Both branches of a robot's wrist fork are closed by this cover, and one design has to fit either side. The joint is a flat rim 24 mm wide round two circles joined by straight sides: radius 154 mm about the tilt axis, and 98 mm about a point 364.5 mm behind it. The rim has 22 M8 threads and two 8 mm dowels. On the right, gears in oil stand 25 mm out of the joint plane; on the left, a cable guard does. The right cover also supports the tip of the idler gear's pin, 36 mm across, 194 mm behind the tilt axis and 0.2 mm below the centre line, from 17 to 30 mm above the joint. It pushes sideways with up to 30 kN. Round the pin the idler is hollow, 72 mm across, down to its bearing 16.5 mm above the joint. The pinion, 88 mm across, turns 308 mm behind the tilt axis. Outside the right cover, the wear ring of a hose conduit passes 37 mm above the joint. Oil must be filled through an M20 plug. The cover hangs at the end of a long arm, so it should be light; 1,200 are needed a year.

Weight this far out loads every joint behind it, so the cover is aluminium A356, sand cast and then milled at the joint, the pin's seat and the screws.

The outline and the screw pattern are symmetrical about the long axis. The same piece, turned over, therefore fits the other branch, and one pattern serves both.

The inside is 28 mm deep, 3 mm clear of gears and guard, under a 6 mm wall that is doubled round the pin. The pin's tip sits in an inner boss, bored 36 mm from 17 mm above the joint. The load presses there with 30,000 / (36 × 13) = 64 MPa, which aged A356 bears. The bore is 0.2 mm off centre, as the pin is. The rim's screws and dowels pass the force on to the housing. Between boss and rim, 6 mm of wall would be too thin: the force acts 7.5 mm inside its middle, and 30,000 × 7.5 = 225,000 N mm would bend it at the foot of the 60 mm boss with 6 × 225,000 / (π × 60 × 6²) = 199 MPa, while sand-cast, aged A356 yields at 165 to 200 MPa. A round pad outside, 150 mm across and centred on the pin, therefore makes the wall 12 mm thick. The lever is then 10.5 mm, and the stress at the boss 6 × 315,000 / (π × 60 × 12²) = 70 MPa. At the pad's edge, where the 6 mm wall begins, it is 6 × 225,000 / (π × 150 × 6²) = 80 MPa. The pad adds 0.3 kg.

The pad stands 40 mm above the joint, and the conduit's wear ring, at 37 mm, would foul it by 3 mm. The conduit's designer is therefore asked to move it out by 6 mm, to 43 mm, which leaves a gap of 3 mm.

The screw heads are sunk, with 13 mm of metal left under them. A second inner boss gives the oil plug its thread. Outside, the edge is well rounded, and there is a low round boss near the tilt axis.

The model, in build123d:

```python
"""Wrist cover, drawn on the left branch; half a turn about x takes it to the right one.
x runs forward along the centre line, y to the left and z up. The tilt axis lies at x = 1142.5, z = 0, and the joint at y = 150, from which the cover rises toward +y."""

import math
from functools import cache
from typing import NamedTuple
from build123d import *

FOREARM_L = 1142.5
STOCK = 4  # machining stock on castings
DRAFT = 2
WAYS = {"+x": (1, 0, 0), "-x": (-1, 0, 0), "+y": (0, 1, 0), "-y": (0, -1, 0), "+z": (0, 0, 1), "-z": (0, 0, -1)}
PITCH = {3: 0.5, 4: 0.7, 5: 0.8, 6: 1, 8: 1.25, 10: 1.5, 12: 1.75, 16: 2, 20: 2.5, 24: 3}
CLEAR = {3: 3.4, 4: 4.5, 5: 5.5, 6: 6.6, 8: 9, 10: 11, 12: 13.5, 16: 17.5, 20: 22, 24: 26}
THROW = 0.2  # how far the seat of the idler's pin lies off the centre line
CENTRE = [(0, 0)]


def polar(r, angle, about=(0, 0)):
    return about[0] + r * math.cos(math.radians(angle)), about[1] + r * math.sin(math.radians(angle))


def across(axis, level=0):
    """The sketch plane square to an axis. Its (u, v) are (y, z) across x, (x, z) across y, and (x, y) across z."""
    return {"x": Plane.YZ, "y": Plane.XZ, "z": Plane.XY}[axis].offset(-level if axis == "y" else level)


def facing(way, level=0, spot=(0, 0)):
    """The plane through a spot of a sketch plane, with its normal along a way."""
    return Plane(across(way[1], level).from_local_coords(spot), WAYS["+y" if "x" in way else "+x"], WAYS[way])


TRAIN_5 = (4, 20, 37, 60)
AXIS_5 = (FOREARM_L, 0)
IDLER = (FOREARM_L - TRAIN_5[0] * (TRAIN_5[2] + TRAIN_5[3]) / 2, 0)
BRANCH_Y = 150
BRANCH = [(778, 0, 98), (*AXIS_5, 154)]
IDLER_TIP_D = 36


def outline(corners):
    """A face bounded by straight lines through (u, v) corners; (u, v, r) rounds a corner."""
    spots, runs = [Vector(c[0], c[1]) for c in corners], []
    for k, corner in enumerate(corners):
        here, r = spots[k], corner[2] if len(corner) > 2 else 0
        back, on = (spots[k - 1] - here).normalized(), (spots[(k + 1) % len(spots)] - here).normalized()
        half = math.radians(back.get_angle(on)) / 2
        runs.append([here + back * r / math.tan(half), here + (back + on).normalized() * (r / math.sin(half) - r), here + on * r / math.tan(half)] if r else [here])
    edges = []
    for run, following in zip(runs, runs[1:] + runs[:1]):
        if len(run) == 3:
            edges.append(Edge.make_three_point_arc(*run))
        if (following[0] - run[-1]).length > 1e-6:
            edges.append(Edge.make_line(run[-1], following[0]))
    return Face(Wire(edges))


def belt(circles, grow=0):
    """The face inside a belt laid anticlockwise round (u, v, radius) circles; a negative radius is a hollow."""
    wheels = [(Vector(u, v), r + grow) for u, v, r in circles]
    leaves = [math.degrees(math.atan2((b - a).Y, (b - a).X) - math.acos((ra - rb) / (b - a).length)) for (a, ra), (b, rb) in zip(wheels, wheels[1:] + wheels[:1])]
    arcs = []
    for k, (centre, r) in enumerate(wheels):
        wrap = (leaves[k] - leaves[k - 1]) % 360 - 360 * (r < 0)
        arcs.append(Edge.make_three_point_arc(*(centre + polar(r, leaves[k - 1] + wrap * f) for f in (0, 0.5, 1))))
    return Face(Wire([e for a, b in zip(arcs, arcs[1:] + arcs[:1]) for e in (a, Edge.make_line(a @ 1, b @ 0))]))


def faces_of(sketch):
    return [sketch] if isinstance(sketch, Face) else list(sketch) if isinstance(sketch[0], Face) else [outline(sketch)]


def spun(profile, at=Plane.XY, mode=Mode.ADD):
    """Revolves (radius, height) corners about the normal of a plane."""
    revolve(at * (Plane.XZ * outline(profile)), Axis(at.origin, at.z_dir), clean=False, mode=mode)


def revolved(profile):
    with BuildPart() as round_body:
        spun(profile)
    return round_body.part


def boss(d, high, edge=4, draft=DRAFT):
    """A cast boss that stands on z = 0 and is d across at its top."""
    return revolved([(0, 0), (d / 2 + high * math.tan(math.radians(draft)), 0), (d / 2, high, edge), (0, high)])


def drafted(sketch, axis, parting, ends, edge=0, draft=DRAFT):
    """A cast slab that tapers from its parting to each of its ends, where its edges are rounded."""
    face, halves = faces_of(sketch)[0], []
    for end in ends:
        with BuildPart() as half:
            extrude(face if face.normal_at().Z > 0 else -face, abs(end - parting), taper=draft)
            if edge:
                fillet(half.faces().sort_by(Axis.Z)[-1].edges(), edge)
        halves.append(across(axis, parting) * (half.part.mirror(Plane.XY) if (end < parting) != (axis == "y") else half.part))
    return halves[0].fuse(halves[1]) if halves[1:] else halves[0]


class Cut(NamedTuple):
    """A machined feature. It is cut from the side that way names, from a level down to a depth, at each of its spots.
    face: an open flat at the level, size its outline, depth the stock on it. pocket, skim (an open side wall): size is its outline.
    bore, sink, drill, ream, tap: size is the diameter. spigot: what stands inside a ring cut out to the diameter rough.
    rough: a bore's diameter before the cut. lead: the lead-in chamfer of a fit."""
    kind: str
    name: str
    way: str
    level: float
    depth: float
    size: object
    spots: list = CENTRE
    rough: float = 0
    lead: float = 0


def drilled(cut):
    """Diameter and full depth of the drilled hole that a feature starts from."""
    if cut.kind == "tap":
        return round(cut.size - PITCH[cut.size], 2), cut.depth + 2 * PITCH[cut.size]
    return (round(cut.size - 0.15, 2), cut.depth + 1) if cut.kind == "ream" else (cut.size, cut.depth)


def hole_profile(cut):
    r, lead = cut.size / 2, cut.lead
    if cut.kind == "spigot":
        return [(r - lead, 0), (r, -lead), (r, -cut.depth), (cut.rough / 2, -cut.depth), (cut.rough / 2, 0)]
    mouth = [(0, 0), (r + lead, 0), (r, -lead)] if lead else [(0, 0), (r, 0)]
    if cut.kind in ("bore", "sink"):
        return [*mouth, (r, -cut.depth), (0, -cut.depth)]
    d, deep = drilled(cut)
    wall = [(r, -cut.depth), (d / 2, -cut.depth), (d / 2, -deep)] if cut.kind == "tap" else [(r, -deep)]
    return [*mouth, *wall, (0, -deep - d / 2 / math.tan(math.radians(70)))]


def cutters(cut):
    """What a feature takes away, spot by spot."""
    if cut.kind not in ("face", "pocket", "skim"):
        hole = revolved(hole_profile(cut))
        return [facing(cut.way, cut.level, spot) * hole for spot in cut.spots]
    reach = Vector(WAYS[cut.way]) * (cut.depth if cut.kind == "face" else -cut.depth)
    sketch = belt([((a[0] + b[0]) / 2, (a[1] + b[1]) / 2, math.dist(a, b) / 2) for a, b in (cut.size[:2], cut.size[2:])]) if cut.kind == "skim" else cut.size
    return [Solid.extrude(across(cut.way[1], cut.level) * (Pos(*spot) * f), reach) for spot in cut.spots for f in faces_of(sketch)]


def machine(cuts):
    """Takes machined features out of the part that is being built: faces and bores first, then the holes."""
    for kinds in (("face", "pocket", "skim", "bore", "spigot"), ("sink", "drill", "ream", "tap")):
        if tools := [tool for cut in cuts if cut.kind in kinds for tool in cutters(cut)]:
            add(tools, mode=Mode.SUBTRACT, clean=False)


BRANCH_TAPER = math.degrees(math.asin((BRANCH[1][2] - BRANCH[0][2]) / (BRANCH[1][0] - BRANCH[0][0])))
BRANCH_SCREWS = [(x, s * z) for s in (1, -1) for x, z in [*(polar(142, a, AXIS_5) for a in (12, 36, 58, 80)), *(polar(run, 180 + BRANCH_TAPER, polar(142, 90 + BRANCH_TAPER, AXIS_5)) for run in (8, 62, 160, 255, 305, 355)), polar(86, 150, BRANCH[0])]]
BRANCH_DOWELS = [(x, s * z) for s in (1, -1) for x, z in [polar(205, 180 + BRANCH_TAPER, polar(142, 90 + BRANCH_TAPER, AXIS_5))]]


@cache
def wrist_cover_skin():
    with BuildPart() as skin:
        add([drafted(belt(BRANCH), "y", BRANCH_Y - STOCK, [BRANCH_Y + 34], 22, 3), facing("+y", BRANCH_Y + 30, (FOREARM_L + 12, 0)) * boss(150, 9, 4, 20),
             facing("+y", BRANCH_Y + 30, IDLER) * boss(150, 10, 4, 20)], clean=False)  # this pad doubles the wall that the idler's pin bends
    return skin.part


@cache
def wrist_cover_room():
    with BuildPart() as room:
        add(drafted(belt(BRANCH, -24), "y", BRANCH_Y - STOCK, [BRANCH_Y - 30, BRANCH_Y + 28], 4))
        add([facing("-y", BRANCH_Y + 29, WRIST_PLUG) * boss(40, 9, 3, 10), facing("-y", BRANCH_Y + 29, IDLER) * boss(58, 15, 0, 5)], mode=Mode.SUBTRACT, clean=False)
    return room.part


WRIST_PLUG = (770, -20)
WRIST_COVER_CUTS = [Cut("face", "joint face", "-y", BRANCH_Y, STOCK + 1, belt(BRANCH, 2)),
                    Cut("bore", "idler boss", "-y", BRANCH_Y + 13, 4, 64, [IDLER]),
                    Cut("bore", "idler pin seat", "-y", BRANCH_Y + 17, 13.4, IDLER_TIP_D, [(IDLER[0], THROW)], lead=0.5),
                    Cut("ream", "dowels", "-y", BRANCH_Y, 9, 8, BRANCH_DOWELS, lead=0.5),
                    Cut("drill", "screws", "-y", BRANCH_Y, 16, CLEAR[8], BRANCH_SCREWS),
                    Cut("sink", "screw seats", "+y", BRANCH_Y + 35, 22, 15, BRANCH_SCREWS),
                    Cut("sink", "oil plug seat", "+y", BRANCH_Y + 35, 3, 34, [WRIST_PLUG]),
                    Cut("tap", "oil plug", "+y", BRANCH_Y + 32, 18, 20, [WRIST_PLUG])]
skin = wrist_cover_skin()
room = wrist_cover_room()
cuts = WRIST_COVER_CUTS

with BuildPart() as part:
    add(skin, clean=False)
    add(room, mode=Mode.SUBTRACT, clean=False)
    machine(cuts)

result = part.part
```
